A rocker under an outdoor robot swings from -6 to 8 degrees about a fixed block, and needs the pin that joins them. From the outer face of the rocker's 10 mm arm plate, which has a 48.4 mm hole and four M8 threads on a 66 mm circle, the block lies 13.2 mm inboard: it is 102 mm long, with two 35 mm plastic bushes, each 26 mm long overall, whose 47 mm flanges add 2 mm at each end. At the arm the pin sees 2.2 kN across it, 0.9 kN along it and, when the tyre scrubs sideways, up to 280 N m of bending; mud and water reach it, it must hold the rocker endwise with a little play, and ten are needed a year.

The pin is held at one end only, so bending near the arm sizes it. The first bush's middle lies 13 mm from the shoulder: 280 N m + 2.2 kN x 13 mm = 309 N m, which is 74 MPa in a 35 mm journal. That leaves room for shocks.

I turn it from 303 stainless, which cuts easily and gives the plastic bushes a running surface that needs no coating against water. An 84 mm flange lies on the arm's outer face and takes four M8 screws. A 48 mm collar passes through the plate and ends 1 mm inboard of it, so the first bush runs against the pin and not the arm.

The journal is 34.96 mm and 106.4 mm long to the far shoulder, 0.4 mm more than block and bush flanges. A 50 x 3 mm washer and an M16 nut clamp on that shoulder, so the nut can be fully tightened and the play remains. An ordinary M16 washer, 30 mm across, would pass through the bush and let the rocker slide off. Journal and flange seat are turned in one chucking to keep them square.

CAD program (CadQuery, mm):

```python
"""Pivot pin. Its flange lies on the arm's outer face, at z = 0; the washer is drawn against its far shoulder."""

import cadquery as cq

CLEAR = {3: 3.4, 4: 4.5, 5: 5.5, 6: 6.6, 8: 9, 10: 11, 12: 13}  # ISO 273 clearance holes
SHAFT_ROOT = 0.6
ARM_T = 10
PIN_D, PIN_PLAY, PIN_COLLAR, PIN_FLANGE, PIN_FLANGE_T, PIN_PCD = 35, 0.04, 48, 84, 10, 66
PIN_THREAD = 16
PIN_STUD = 26
BUSH_T = 2
END_PLAY = 0.2
BLOCK_L = 102
PIN_SHOULDER = -ARM_T - 1  # from the arm's outer face
PIN_END = PIN_SHOULDER - BLOCK_L - 2 * (BUSH_T + END_PLAY)
PIN_RELIEF = (PIN_END - 5, PIN_END - 2)

r, collar, rim, stud, tip = (PIN_D - PIN_PLAY) / 2, PIN_COLLAR / 2, PIN_FLANGE / 2, PIN_THREAD / 2, PIN_END - PIN_STUD
pin = (
    cq.Workplane("XZ")
    .polyline([
        (0, tip), (stud - 1.5, tip), (stud, tip + 1.5), (stud, PIN_RELIEF[0]), (stud - 1.5, PIN_RELIEF[0]), (stud - 1.5, PIN_RELIEF[1]), (stud, PIN_RELIEF[1]), (stud, PIN_END),
        (r - 1, PIN_END), (r, PIN_END + 2), (r, PIN_SHOULDER - SHAFT_ROOT), (r + SHAFT_ROOT, PIN_SHOULDER), (collar - 0.5, PIN_SHOULDER), (collar, PIN_SHOULDER + 0.5), (collar, 0),
        (rim - 1, 0), (rim, 1), (rim, PIN_FLANGE_T - 1), (rim - 1, PIN_FLANGE_T), (0, PIN_FLANGE_T),
    ])
    .close()
    .revolve(360, (0, 0), (0, 1))
    .faces(">Z")
    .workplane(origin=(0, 0, 0))
    .polarArray(PIN_PCD / 2, 45, 360, 4)
    .hole(CLEAR[8])
)

result = pin
```
